A laboratory photometer needs one front piece round its touchscreen and its sample dish. In mm: x right, y rearward from the case's middle, z above the bench.
- Shell: oval ledge 211 wide, from (0,−199.5,52.5) to (0,19,114.5); screws come up square to the glass at (±52,−157,62.5), (±74,−49,93).
- Touchscreen: glass 162×108×1.2, 28° from level, lower edge (0,1,119.5), hollowed 12 deep at R120; display 142×86×5 centred 58 up; USB-C socket 9×3.4, 72 up, 6.2 to 9.6 behind the glass's face, reaching x 84.2.
- Screen's rear cover: screws (±70,16,116), (±38,111,166.5).
- Sample insert: 2.5 thick, fills an oval 107 wide from (0,−178,77) to (0,−42.5,104), on foam squeezed to 1; upright screws (±24,−153,74), (±28,−68.5,91).
- Badge: 38×17×0.5, (0,−17.5,115.5), 29° from level.
Someone may shove the surround 132 up with 50 N, square to the glass; the rear cover takes it. Ethanol wipes. 1,000 a year, tooling to pay within five.

Deck and screen surround are one PC-ABS moulding, so there is no joint between them to collect liquid. The mould opens square to the glass. The surround's walls and the bosses for shell and cover then lie along the pull, and only the USB-C opening needs a slide.

The insert's screws stand upright, 28° off the pull. Their sunk seats have flanks flared by 33°, which still release. The insert's ledge lies 3.5 mm down: 2.5 mm of insert and 1 mm of squeezed foam.

The surround is 12 mm deep with a 3 mm face, and the glass lies flush in it with 0.2 mm all round. The display's window leaves 4.5 mm free on the left. The screen goes in shifted that way, then slides right until its socket enters the side opening.

A 50 N shove puts 50 × 120.5 / 107.5 = 56 N on the upper two cover bosses. Each has 14 mm² at its end, so the stress is 2 MPa.

CAD program (CadQuery, mm):

```python
"""Deck. Front deck and screen surround in one.

Built in its place in the case, then turned square to the screen: the result's origin is the middle of the glass's lower edge, with y up the glass and z out of it.
"""

import math
import cadquery as cq

WALL, THIN, DRAFT = 3, 2.5, 1
ROOT_R = WALL / 4
SEAM = (105.5, -199.5, 52.5, 19, 114.5, 0.56)
OVAL = (53.5, -178, 77, -42.5, 104, 0.55)
CROWN = [SEAM, (88, -194, 62, 12, 129, 0.56), (74, -185, 80, 2, 134, 0.55), (68, -183, 80, -8.5, 117, 0.55), OVAL]
INSERT_SEAT = 3.5
INSERT_GRIP = 2
DECK_SCREWS = [(s * x, y) for x, y in ((52, -70), (74, 42)) for s in (-1, 1)]  # on the seam's plane
INSERT_SCREWS = [(s * x, y) for x, y in ((24, -45), (28, 41)) for s in (-1, 1)]  # on the insert's plane
BADGE = (19, 8.5)
BADGE_PLANE = cq.Plane(cq.Location((0, -17.5, 115.5), (1, 0, 0), 29))
SCREEN = cq.Plane(cq.Location((0, 1, 119.5), (1, 0, 0), 28))  # origin: lower edge of the glass
SLAB_HALF, SLAB_TOP, SLAB_SHOULDER, SLAB_R, SLAB_T = 84.5, 138, 128, 24, 12
SLAB_WALL = 4
GLASS_W, GLASS_H, GLASS_T = 162, 108, 1.2
LCD_W = 142
LCD_H = 86
LCD_Y = 58
SERVICE_Y = 72
COVER_T = 2
COVER_SCREWS = [(s * x, y) for x, y in ((70, 11.5), (38, 119)) for s in (-1, 1)]
LEAN = SCREEN.zDir
FRONT = cq.selectors.DirectionMinMaxSelector(LEAN, True)
STEPS = 24  # sections along a curved run


def plane_of(row):
    _, y0, z0, y1, z1, _ = row
    return cq.Plane((0, (y0 + y1) / 2, (z0 + z1) / 2), (1, 0, 0), (0, z0 - z1, y1 - y0))


def raised(plane, by):
    return cq.Plane(plane.toWorldCoords((0, 0, by)), plane.xDir, plane.zDir)


def inset(row, by, down=0, way=None):
    """The row made smaller all round, and lowered square to its plane or against way."""
    half, y0, z0, y1, z1, full = row
    step, drop = plane_of(row).yDir * by, (way or plane_of(row).zDir) * down
    return half - by, y0 + step.y - drop.y, z0 + step.z - drop.z, y1 - step.y - drop.y, z1 - step.z - drop.z, full


def shortened(rows, share):
    """The run through rows, less a share of it at the start."""
    return rows and shortened([tuple(u + (v - u) * share for u, v in zip(a, b)) for a, b in zip(rows, rows[1:])], share) + rows[-1:]


def outline_of(row):
    """Control points of the four quarters of a row, from its far end all the way round."""
    at, k = plane_of(row), row[5]
    a, b = cq.Vector(row[0], 0, 0), cq.Vector(0, *row[3:5]) - at.origin
    half = [b, a * k + b, a + b * k, a, a - b * k, a * k - b]
    return [at.origin + v for v in half + [v * -1 for v in half] + [b]]


def quarters(points):
    return [cq.Edge.makeBezier(points[n : n + 4]) for n in (0, 3, 6, 9)]


def between(outlines, share):
    """The outline at a share of the curved run that outlines control."""
    while len(outlines) > 1:
        outlines = [[p + (q - p) * share for p, q in zip(a, b)] for a, b in zip(outlines, outlines[1:])]
    return outlines[0]


def skin(*runs, ring=False):
    """A solid through rows: straight from one to the next, curved along a list of them. A ring closes on itself."""
    runs = [r if isinstance(r, list) else [r] for r in runs]
    faces = []
    for run in runs:
        if len(run) > 1:
            outlines = [outline_of(row) for row in run]
            # sections lie closer together towards the ends of a curved run
            shares = [n / STEPS - math.sin(2 * math.pi * n / STEPS) / 8 for n in range(STEPS + 1)]
            sections = [cq.Wire.assembleEdges(quarters(between(outlines, share))) for share in shares]
            sides = [face for face in cq.Solid.makeLoft(sections).Faces() if face.geomType() != "PLANE"]
            faces += [face.copy() for face in sides]  # each quarter on a surface of its own
    for a, b in zip(runs, runs[1:] + runs[:ring]):
        pairs = zip(quarters(outline_of(a[-1])), quarters(outline_of(b[0])))
        faces += [cq.Face.makeRuledSurface(start, end) for start, end in pairs]
    if not ring:
        for row in (runs[0][0], runs[-1][-1]):
            faces.append(cq.Face.makeFromWires(cq.Wire.assembleEdges(quarters(outline_of(row)))))
    return cq.Solid.makeSolid(cq.Shell.makeShell(faces))


def crown(depth):
    return [inset(row, depth * by, depth * down) for row, (by, down) in zip(CROWN, ((1.5, 0), (0.5, 0.8), (0.1, 1), (-0.1, 1), (-0.8, 0.85)))]


def beyond(plane, depth):
    """A block that takes away all on one side of the plane."""
    return cq.Workplane(plane).rect(600, 600).extrude(depth).val()


def post(at, d, length, draft=DRAFT):
    """A drafted pin that widens from the plane at along its normal."""
    return cq.Solid.makeCone(d / 2, d / 2 + length * math.tan(math.radians(draft)), length).moved(at.location)


def boss(at, screw, length):
    """A cored boss for a thread-forming screw, its end on the plane at."""
    return post(at, 2.1 * screw, length, 0.75).cut(post(at, 0.8 * screw, length, -0.5))


def dimple(seat, ledge, floor=THIN):
    """A sunk screw seat on a ledge, its flanks open enough for the mould's slanted pull: the lump, and its hollow."""
    return post(raised(seat, -floor), 10.4, 10, 33).cut(beyond(ledge, 300)), post(seat, 7.6, 8, 33)


def level(x, y, z):
    return cq.Plane((x, y, z), (1, 0, 0), (0, 0, 1))


DECK_SEATS = [cq.Plane(plane_of(SEAM).toWorldCoords((x, y, -2)), (1, 0, 0), LEAN) for x, y in DECK_SCREWS]
INSERT_SEATS = [level(*plane_of(OVAL).toWorldCoords((x, y, -INSERT_SEAT - 4.3)).toTuple()) for x, y in INSERT_SCREWS]


def at_boss_root(edge):
    """Whether a deck boss meets the wall along the edge; screw holes are left out."""
    spots = [at.toLocalCoords(edge.positionAt(0.5)) for at in DECK_SEATS]
    return edge.geomType() != "LINE" and any(2.9 < math.hypot(p.x, p.y) < 3.6 and 1 < p.z < 31 for p in spots)


def slab_outline(less):
    x, y = SLAB_HALF - less, SLAB_SHOULDER - less
    return (
        cq.Sketch()
        .segment((-x, y), (-x, -55))
        .segment((x, -55))
        .segment((x, y))
        .arc((x, y), (0, SLAB_TOP - less), (-x, y))
        .assemble()
        .vertices(">Y")
        .fillet(SLAB_R - less)
        .reset()
    )


def glass_outline(grow):
    return (
        cq.Sketch()
        .push([(0, GLASS_H / 2)])
        .rect(GLASS_W + 2 * grow, GLASS_H + 2 * grow)
        .reset()
        .vertices()
        .fillet(1.5 + grow)
        .reset()
        .push([(0, -108)])  # clears the crown of the deck
        .circle(120 - grow, mode="s")
        .reset()
    )


def service_hole():
    """Passes the screen's USB-C socket."""
    return cq.Solid.makeBox(70, 10, 5.1, cq.Vector(SLAB_HALF - SLAB_WALL - 1, SERVICE_Y - 5, -9.9))


seat = [(OVAL[0] - 0.15, *inset(OVAL, 1.6, INSERT_SEAT)[1:]), inset(OVAL, 8, INSERT_SEAT), inset(inset(OVAL, 8, INSERT_SEAT), 0, THIN, LEAN), inset(OVAL, 0, INSERT_SEAT + THIN)]
cove = [shortened([seat[0], OVAL], 0.3)[0], seat[0], shortened(seat[:2], 0.13)[0]]  # rounds the corner of the insert's seat
wall = skin(SEAM, [inset(SEAM, 0.3, -0.8, LEAN)] + CROWN[1:], cove, *seat[1:], crown(WALL)[::-1], ring=True)
inside = skin(inset(SEAM, 0.75 * WALL, 30), crown(WALL / 2))
lumps, hollows = zip(*[dimple(at, raised(plane_of(OVAL), -INSERT_SEAT - 0.2), INSERT_GRIP) for at in INSERT_SEATS])
bosses = [boss(at, 2.9, 30).intersect(inside) for at in DECK_SEATS]

room = (
    cq.Workplane(raised(SCREEN, -SLAB_T - WALL))
    .placeSketch(slab_outline(SLAB_WALL))
    .extrude(SLAB_T, taper=1.5)
    .faces(FRONT)
    .edges()
    .fillet(ROOT_R)  # more would sink the face
)
deck = (
    cq.Workplane(raised(SCREEN, -SLAB_T))
    .placeSketch(slab_outline(0))
    .extrude(SLAB_T, taper=1.5)
    .faces(FRONT)
    .edges()
    .fillet(2)
    .cut(inside)
    .cut(beyond(plane_of(SEAM), -300))
    .union(wall)
    .cut(room)
)
deck = deck.cut(cq.Workplane(raised(SCREEN, -GLASS_T)).placeSketch(glass_outline(0.2)).extrude(5))

# window for the display
deck = deck.cut(cq.Workplane(SCREEN).center(-2, LCD_Y).rect(LCD_W + 5, LCD_H + 1).extrude(-5))
deck = deck.cut(cq.Workplane(SCREEN).center(GLASS_W / 2 - 8.4, SERVICE_Y).rect(16, 10).extrude(-5))
deck = deck.cut(service_hole().moved(SCREEN.location))

for x, y in COVER_SCREWS:
    deck = deck.union(boss(level(x, y, COVER_T - SLAB_T), 2.2, 7.5).moved(SCREEN.location))
for lump in lumps:
    deck = deck.union(lump)
for pillar in bosses:
    deck = deck.union(pillar)
deck = deck.edges().filter(at_boss_root).fillet(ROOT_R)

for hollow in hollows:
    deck = deck.cut(hollow)
for at in INSERT_SEATS:
    slot_plane = cq.Plane(raised(at, -THIN / 2).origin, (1, 0, 0), LEAN)
    deck = deck.cut(cq.Workplane(slot_plane).slot2D(3.8, 2.5, 90).extrude(4, both=True))
deck = deck.cut(cq.Workplane(BADGE_PLANE).ellipse(BADGE[0] + 0.2, BADGE[1] + 0.2).extrude(5))

result = cq.Workplane(obj=deck.solids().val().moved(SCREEN.location.inverse))
```
